Upper body of a toy tarantula, 100,000 a year. It hides drive, cells and electronics, and carries the eyes.

Datum: floor z = 0, head toward −x, symmetrical about y = 0.
- Chassis seam: z = 15 up to x = 26, straight to z = 41 at x = 100, then level.
- Chassis half width at x: 0 at −37, 33 at −5, 29.5 at 28, 41 at 63, 0 at 104.5. Jaws (y ±7, x −46 to −24, 13.2 wide) and spinnerets (y ±3.4, x 96 to 108, 6.2 wide) continue across the seam.
- Chassis seats, 5.4 wide, for 2.6 tapping screws from below: (−30.3, 0, 26), (44.5, ±26, 42), (95, 0, 48).
- Leg joints, up to z = 22.6, pass at x −23.2 to −10.8, −8.2 to 1, 4 to 13.7 and 16.2 to 26.6.
- Feeler tongues, 3.8 wide, top at z = 18, run from (−40, ±23.8) to (−24.7, ±22.3).
- Two 3 mm LEDs with 3.8 flanges look forward and 42° up.
- Aerial up to z = 75 at x = 62; overall height under 90.
- 110 N on the back; drops from 850 mm.

The shell needs a free form, toughness and a paintable surface, so it is injection moulded in ABS with 1.6 walls. It parts along the seam, and the sides lean in 1.5° to release.

Full, squarish sections give steep flanks and a flattish crown. The back rises from 58.5 over the front body to 79.5 over the abdomen, which clears the aerial and stays under 90.

Four 5.2 bosses hang from the roof to the chassis seats. Pilots that stopped level at z = 40, 58 and 57, short of the sloping roof, would leave each boss a solid lump over 4 thick above them, which would sink the visible skin. So the cored pilots run on to 1.6 below the outer skin, with core pins whose tips slant along it and which are keyed against turning. They leave boss walls of 1.6 to 2.0. Walls that thick on a 1.6 skin can still leave faint marks, to be judged on the first painted mouldings. The longest pins stand about 22 free and are only 2.1 thick, so the first mouldings must also show that they stay straight.

Leg openings reach z = 22.9 and tongue notches 18.3, each 0.3 above its neighbour. Their edges lean 3°, because the mould halves shut on each other there.

The eye holes point 42° up, across the mould's opening direction, so they are drilled afterwards at 3.1. Behind each, a local pad gives the LED's flange a flat seat 3.3 below the skin. Stiffness under 110 N has to be tested.

The part in FreeCAD (millimetres):

```python
"""Shell."""

import math
import FreeCAD as App
import Part
from FreeCAD import Vector

WALL = 1.6
DRAFT = 0.6  # degrees, of the pilot holes; the bosses have 0.5
SHUT_OFF = 3  # edges of windows and notches, where the halves of a mould shut on each other
PLAN = [(-37, 0), (-35.5, 11), (-31.5, 19.5), (-25, 26.5), (-16, 31), (-5, 33), (8, 33), (19, 31.5), (28, 29.5), (37, 32.5), (48, 38.5), (63, 41), (80, 37), (93.5, 26.5), (101.5, 13.5), (104.5, 0)]
BACK = [(-37, 15), (-36, 30), (-33, 41.5), (-27.5, 51), (-19, 56), (-6, 58.5), (8, 58.5), (21, 57.5), (30, 64.5), (41, 74), (52, 78.5), (63, 79.5), (75.5, 77), (87.5, 70), (97.5, 59), (102.5, 49.5), (104.5, 41)]
FULLNESS = [(-37, 2.8), (0, 2.9), (28, 2.7), (63, 2.75), (104.5, 2.4)]  # of the upper sections: 2 is an ellipse
SKIN_DRAFT = 1.5
SEAM = [(26, 15), (100, 41)]  # shell meets chassis: level, rising under the abdomen, level again
JAW = (7, -46, -24, 6.6, (14.6, -30.5, 43.5))
SPINNERET = (3.4, 96, 108, 3.1, (40.5, 103, 56))
EYE_AT, EYE_RISE, EYE_HOLE = (-27.3, 8.3, 50.3), 42, 3.1  # on the skin; takes a 3 mm LED
EYE_SEAT = 3.3
TONGUE = (6, 3.8)
PALP_NOTCH = (-35, -21, 20.2, 25.3)  # lets the tongue through the shell
WHEEL_D = 30
AXIS_Z = WHEEL_D / 2
LEAD_IN = 0.3
RETAINER_Z = 21
WINDOWS, WINDOW_Y = [(-23.2, -10.8), (-8.2, 1), (4, 13.7), (16.2, 26.6)], (24.8, 38)
CASE_SCREW = (2.6, 8)
CASE_BOSS = 5.2
CASE_SCREWS = [(-30.3, 0, 26), (44.5, 26, 42), (44.5, -26, 42), (95, 0, 48)]  # z: where the shell's boss lands


def between(table, x):
    """Reads a table of (x, value) along straight lines."""
    k = min(max(sum(row[0] <= x for row in table), 1), len(table) - 1)
    (x0, a), (x1, b) = table[k - 1], table[k]
    return a + (b - a) * min(max((x - x0) / (x1 - x0), 0), 1)


def running_length(points):
    """The length along the points, up to each of them."""
    run = [0.0]
    for a, b in zip(points, points[1:]):
        run.append(run[-1] + (b - a).Length)
    return run


def spline(points, start, end, knots):
    """A cubic spline that passes the points at the knots, with the given derivatives at its ends."""
    first = points[0] + start * ((knots[1] - knots[0]) / 3)
    last = points[-1] - end * ((knots[-1] - knots[-2]) / 3)
    t = [knots[0], *knots, knots[-1]]
    q, r, rows = first, 0.0, []
    for i in range(1, len(points) - 1):
        t0, t1, t2, t3, t4 = t[i - 1:i + 4]
        before = (t3 - t2) ** 2 / ((t3 - t1) * (t3 - t0))
        after = (t2 - t1) ** 2 / ((t3 - t1) * (t4 - t1))
        pivot = 1 - before - after - before * r
        q, r = (points[i] - q * before) * (1 / pivot), after / pivot
        rows.append((q, r))
    poles = [points[-1], last]
    for q, r in reversed(rows):
        poles.append(q - poles[-1] * r)
    poles += [first, points[0]]
    poles.reverse()
    curve = Part.BSplineCurve()
    curve.buildFromPolesMultsKnots(poles, [4] + [1] * (len(knots) - 2) + [4], knots, False, 3)
    return curve.toShape()


def rod(d, start, way, length):
    return Part.makeCylinder(d / 2, length, start, way)


def post(d, x, y, z0, z1, draft):
    """A round boss or hole, d across at z0, that widens by its draft up to z1."""
    return Part.makeCone(d / 2, d / 2 + (z1 - z0) * math.tan(math.radians(draft)), z1 - z0, Vector(x, y, z0))


def rib(x0, x1, y0, y1, z0, z1, draft):
    """A rib or pocket, of the given outline at z0, that widens by its draft toward z1."""
    outlines = []
    for z in (z0, z1):
        g = abs(z - z0) * math.tan(math.radians(draft))
        corners = [(x0 - g, y0 - g), (x1 + g, y0 - g), (x1 + g, y1 + g), (x0 - g, y1 + g), (x0 - g, y0 - g)]
        outlines.append(Part.makePolygon([Vector(x, y, z) for x, y in corners]))
    return Part.makeLoft(outlines, True, True)


def across(outline, y0=-100, y1=100):
    """A side outline of (x, z), drawn through from y0 to y1."""
    wire = Part.makePolygon([Vector(x, y0, z) for x, z in [*outline, outline[0]]])
    return Part.Face(wire).extrude(Vector(0, y1 - y0, 0))


def both(*shapes):
    """Features of the right side, with their mirror images on the left."""
    return [*shapes, *(shape.mirror(Vector(0, 0, 0), Vector(0, 1, 0)) for shape in shapes)]


def pilot(screw, x, y, z, end):
    """The cored pilot hole of a tapping screw, with its lead-in, from z to end."""
    d = screw[0]
    mouth = Part.makeCone(d / 2, d / 2 - LEAD_IN, 2 * LEAD_IN, Vector(x, y, z))
    return mouth.fuse(post(0.8 * d, x, y, z, end, -DRAFT))


def guide(points, inset):
    """A guide curve, moved inward by inset, as a table along x."""
    points = [Vector(x, y, 0) for x, y in points]
    curve = spline(points, Vector(0, 1, 0), Vector(0, -1, 0), running_length(points))
    table = []
    for k in range(301):
        u = curve.getParameterByLength(curve.Length * (k / 300))
        p, t = curve.valueAt(u), curve.tangentAt(u)
        table.append((p.x + inset * t.y, p.y - inset * t.x))
    return table


def half_section(x, half, base, high, n):
    """Half a superellipse across x, which leans in from its base by the skin's draft."""
    lean = min(math.tan(math.radians(SKIN_DRAFT)) * high, 0.5 * half)
    turns = [k * math.pi / 400 for k in range(401)]
    rise = [0, *(math.sin(t) ** (2 / n) for t in turns[1:-1]), 0]
    fine = [Vector(x, (half - lean * r) * math.copysign(abs(math.cos(t)) ** (2 / n), math.cos(t)), base + high * r) for t, r in zip(turns, rise)]
    run = running_length(fine)
    points = [fine[0]]
    for k in range(1, 12):
        s = run[-1] * k / 12
        i = sum(r <= s for r in run) - 1
        points.append(fine[i] + (fine[i + 1] - fine[i]) * ((s - run[i]) / (run[i + 1] - run[i])))
    points.append(fine[-1])
    start, end = [Vector(0, -lean, way * high).normalize() * (run[-1] / 12) for way in (1, -1)]
    arch = spline(points, start, end, [float(k) for k in range(13)])
    return Part.Wire([arch, Part.LineSegment(fine[-1], fine[0]).toShape()])


def trunk(inset=0.0):
    """Front body, waist and abdomen in one loft: above the seam, and a little past it."""
    plan, crest = guide(PLAN, inset), guide(BACK, inset)
    sections = []
    for k in range(42):
        x = plan[0][0] + (plan[-1][0] - plan[0][0]) * (1 - math.cos(0.08 + (math.pi - 0.16) * k / 41)) / 2
        base = sum(between(SEAM, x + step) for step in (-4, -2, 0, 2, 4)) / 5 - (1 + inset / 4)
        sections.append(half_section(x, between(plan, x), base, between(crest, x) - base, between(FULLNESS, x)))
    return Part.makeLoft(sections, True, False, False, 8)


def ridge(sizes, inset=0.0):
    """A jaw or spinneret above the seam: level sections that close toward its tip."""
    y, front, rear, half, (base, tip_x, tip_z) = sizes
    base, tip_z, sections = base - inset / 8, tip_z - inset, []
    for k in range(13):
        turn = k / 12 * 1.45
        rise, left = math.sin(turn), math.cos(turn)
        a, b = tip_x + (front + inset - tip_x) * left, tip_x + (rear - inset - tip_x) * left
        wide = (half - inset) * left**0.65 * (1 - 0.03 * rise)
        ring = [(math.cos(t), math.sin(t)) for t in ((j / 8 + (front > 0)) * math.pi for j in range(16))]
        points = [Vector((a + b) / 2 + (b - a) / 2 * c, y + wide * s * (1 + 0.22 * c * c), base + (tip_z - base) * rise) for c, s in ring]
        curve = Part.BSplineCurve()
        curve.interpolate(Points=points, PeriodicFlag=True, Parameters=[float(j) for j in range(17)])
        sections.append(Part.Wire([curve.toShape()]))
    return Part.makeLoft(sections, True, False, False, 8)


def skin(inset=0.0):
    """The trunk with its two jaws and two spinnerets, cut at the seam; a room reaches a little past it."""
    whole = trunk(inset).fuse(both(ridge(JAW, inset), ridge(SPINNERET, inset)))
    return whole.cut(below_seam().translated(Vector(0, 0, -inset / 8)))


def below_seam():
    """All that lies below the seam."""
    return across([(-120, SEAM[0][1]), *SEAM, (200, SEAM[1][1]), (200, -150), (-120, -150)])


def leg_windows():
    """The notches in the rim through which the leg joints pass."""
    end = RETAINER_Z + WALL + 0.3
    return both(*(rib(x0, x1, *WINDOW_Y, end, AXIS_Z - 1, SHUT_OFF) for x0, x1 in WINDOWS))


def palp_notches():
    return both(rib(*PALP_NOTCH, AXIS_Z + TONGUE[0] / 2 + 0.3, AXIS_Z - 1, SHUT_OFF))


def eye_axis(side):
    """The point on the skin at an eye, and the way it looks out."""
    x, y, z = EYE_AT
    out = Vector(-math.cos(math.radians(EYE_RISE)), side * 0.12, math.sin(math.radians(EYE_RISE)))
    return Vector(x, side * y, z), out.normalize()


def shell_blank():
    """The upper shell as moulded, before the eyes are drilled."""
    # the room reaches up inside each boss, so that its pilot ends one wall below the outer skin, at the skin's slant
    bosses = [post(CASE_BOSS, x, y, z, 85, 0.5).cut(pilot(CASE_SCREW, x, y, z, 85)) for x, y, z in CASE_SCREWS]
    room = skin(WALL).cut(bosses)
    seats = [Part.makeCone(2.4, 6.5, 3, at - out * EYE_SEAT, out) for at, out in (eye_axis(1), eye_axis(-1))]
    room = room.cut(seats)
    return skin().cut(room).cut(leg_windows() + palp_notches())


eye_holes = [rod(EYE_HOLE, at + out * 2, out * -1, 7) for at, out in (eye_axis(1), eye_axis(-1))]
shell = shell_blank().cut(eye_holes)

result = shell
Part.show(result)
```
